A mobile robot's 9 kg battery pack, 122 wide, 320 long and 120 mm high with 4 mm rounded edges, slides in from the rear and needs a seat that locates it on the chassis plate; 200 seats are needed a year. Measured from the pack's centre line, its front face and the plate's top, the pack's underside lies 18 mm up, to pass over a cover edge at 15 mm, the plate has six M4 clearance holes 45 mm each side at 26, 146 and 266 mm, and 19 mm pillars stand 75 mm each side at 6 and 266 mm. A 6 mm foam pad ahead of the pack is to be squeezed to 4 mm by a retainer plate across the rear face, held by M5 screws 76 mm each side and 43 mm up, while the robot stops at up to 2 m/s² (18 N).

The pack must slide, so I want a smooth open channel. The loads are small, and 1.9 mm steel sheet, laser cut, bent and zinc plated, carries them.

The side walls leave the pack 0.5 mm each side. That makes the tray 126.8 mm wide, against 131 mm between the pillars. The walls stand 43 mm above the floor, enough to guide the pack while it is pushed home. The front wall is a separate flange with open corners, so no corner needs welding. Its inner face stands 4 mm ahead of the pack, which squeezes the pad by a third.

At the rear, two ears turn outward behind the pillars, flush with the pack's end. Each has a 6.4 mm hole for a pressed-in M5 nut, so the technician handles only screws. Six 7.1 mm holes in the floor take pressed-in standoffs, which set the height over the cover's edge.

CAD program (CadQuery, mm):

```python
"""Battery tray. It stands above the cover's edge, so that the pack slides out at the rear between two pillars.

x = 0 is the pack's centre line, and y runs to the rear; the pack's front face lies at y = -136, and the chassis plate's top at z = 124.76.
"""

import cadquery as cq

SPINE_T = 1.9
CHASSIS_T = 4.76
LARGE_CLINCH_HOLE = 6.4
CHASSIS_Z = 120
CHASSIS_TOP = CHASSIS_Z + CHASSIS_T
BATTERY = (122, 320, 120)
BATTERY_BACK = 184
TRAY_LEG = (7.1, 18)
PAD_GAP = 4
RETAINER_W = 172
RETAINER_SCREW = (76, 168)

TRAY_LEGS = [(side * 45, y) for y in (-110, 10, 130) for side in (1, -1)]
BATTERY_Z, BATTERY_FRONT = CHASSIS_TOP + TRAY_LEG[1], BATTERY_BACK - BATTERY[1]

t, (screw_x, screw_z) = SPINE_T, RETAINER_SCREW
x, floor, top, front, end = BATTERY[0] / 2 + 0.5 + t, BATTERY_Z - t, screw_z + 18, BATTERY_FRONT - PAD_GAP - t, BATTERY_BACK - 8

# Floor and side walls
length = end - front - 10
channel = cq.Workplane("XY", origin=(0, front + 10, floor))
inside = (
    channel.workplane(offset=t)
    .box(2 * (x - t), length, top - floor - t, centered=(True, False, False))
    .edges("|Y and <Z")
    .fillet(t)
)
tray = (
    channel.box(2 * x, length, top - floor, centered=(True, False, False))
    .edges("|Y and <Z")
    .fillet(2 * t)
    .cut(inside)
)

# Front wall, bent up from the floor
front_wall = (
    cq.Workplane("YZ", origin=(8 - x, 0, 0))
    .moveTo(front, top)
    .lineTo(front, floor + 2 * t)
    .tangentArcPoint((front + 2 * t, floor), relative=False)
    .lineTo(front + 10, floor)
    .lineTo(front + 10, floor + t)
    .lineTo(front + 2 * t, floor + t)
    .tangentArcPoint((front + t, floor + 2 * t), relative=False)
    .lineTo(front + t, top)
    .close()
    .extrude(2 * (x - 8))
)

# Ears, bent outward from the side walls
ear = (
    cq.Workplane("XY", origin=(0, 0, screw_z - 18))
    .moveTo(RETAINER_W / 2, BATTERY_BACK)
    .lineTo(x + t, BATTERY_BACK)
    .tangentArcPoint((x - t, BATTERY_BACK - 2 * t), relative=False)
    .lineTo(x - t, end)
    .lineTo(x, end)
    .lineTo(x, BATTERY_BACK - 2 * t)
    .tangentArcPoint((x + t, BATTERY_BACK - t), relative=False)
    .lineTo(RETAINER_W / 2, BATTERY_BACK - t)
    .close()
    .extrude(top - screw_z + 18)
)

leg_holes = (
    cq.Workplane("XY", origin=(0, 0, floor))
    .pushPoints(TRAY_LEGS)
    .circle(TRAY_LEG[0] / 2)
    .extrude(t)
)
screw_holes = (
    cq.Workplane("XZ", origin=(0, BATTERY_BACK, 0))
    .pushPoints([(screw_x, screw_z), (-screw_x, screw_z)])
    .circle(LARGE_CLINCH_HOLE / 2)
    .extrude(BATTERY_BACK - end)
)

result = (
    tray.union(front_wall)
    .union(ear)
    .union(ear.mirror("YZ"))
    .cut(leg_holes)
    .cut(screw_holes)
)
```
